- A throwing head of a ball launcher turns on this piece, while 40 mm balls pass up through it in a 44 mm bore.
- Heights are from the shelf below.
- Lower bearing: 50 mm bore, z 63.5 to 69.5, bonded to the spindle.
- Upper bearing: 50 mm bore, z 117 to 124, fitted from above with a light press.
- A toothed sector slides on from above, stands on the upper bearing and is centred from z 134 to 142. Its dogs turn the head directly, so the spindle carries no torque.
- The head's split neck closes round the top, z 157 to 171, and must not lift off.
- Load: 1.2 kg of head, and jolts of 100 N sideways at z 220.
- Swing 62 degrees, back and forth with every few balls.
- Indoors; 4,000 a year.

The bore is 44 mm and the bearings are 50 mm, so the wall is 3 mm. That is enough: 100 N at z 220 bends the spindle with 10 N m at the upper bearing, 2 MPa. Strength doesn't decide the material, but roundness of a thin ring does, so it is turned from 6061-T6 aluminium.

Between the bearings stands a 54 mm collar. The upper bearing rests on it and the lower one sits against its underside, which sets their distance. The upper seat is 50.01 mm for a light press. Above it the nose is 49.8 mm, so the bearing slides freely down to its seat. The foot is 49.97 mm, which lets the lower bearing go on by hand with retaining compound, and nothing is pressed through the balls.

A groove 3 mm wide and 48 mm in diameter, from z 164 to 167, takes a rib of the neck and keeps the head on. Both ends have 0.5 mm chamfers.

CAD program (build123d, mm):

```python
"""Spindle."""

from build123d import *

BORE = 44
SLIP = 0.03  # play of a machined seat that is pushed on by hand
BEARING_D = 50
BEARING_B = 7
BEARING_Z = 117
LOWER_B = 6
LOWER_Z = 63.5
SPINDLE_D, SPINDLE_FOOT, SPINDLE_NOSE = BEARING_D + 0.01, BEARING_D - SLIP, BEARING_D - 0.2  # k5 in the upper bearing, which slides over the nose
MOTOR_PLATE = BEARING_Z + BEARING_B
SPINDLE_LOW = 62.5
SPINDLE_TOP = 171
SPINDLE_COLLAR = 54
SPINDLE_GROOVE = (164, 167, 48)
CUT = Mode.SUBTRACT


def turned(profile, axis=Axis.Z):
    """A solid of revolution from (radius, place along the axis) corners."""
    corners = [(r, 0, a) if axis.direction.Z else (a, 0, r) for r, a in profile]
    return Solid.revolve(Face(Wire.make_polygon(corners)), 360, axis)


def spindle_groove(play=0):
    start, end, d = SPINDLE_GROOVE
    return turned([(d / 2 + play, start + play), (BEARING_D / 2 + 1, start + play), (BEARING_D / 2 + 1, end - play), (d / 2 + play, end - play)])


def spindle_steps():
    """Radius and height of each corner of its outside, from the foot up."""
    foot, collar, seat, nose = (d / 2 for d in (SPINDLE_FOOT, SPINDLE_COLLAR, SPINDLE_D, SPINDLE_NOSE))
    low = LOWER_Z + LOWER_B
    return [(foot, SPINDLE_LOW), (foot, low), (collar, low), (collar, BEARING_Z), (seat, BEARING_Z), (seat, MOTOR_PLATE), (nose, MOTOR_PLATE + 1), (nose, SPINDLE_TOP)]


with BuildPart() as spindle:
    with BuildSketch(Plane.XZ) as section:
        Polygon((BORE / 2, SPINDLE_LOW), *spindle_steps(), (BORE / 2, SPINDLE_TOP), align=None)
        chamfer(section.vertices().filter_by(lambda v: v.X > BORE / 2 and v.Y in (SPINDLE_LOW, SPINDLE_TOP)), 0.5)
    revolve(axis=Axis.Z)
    add(spindle_groove(), mode=CUT)

result = spindle.part
```
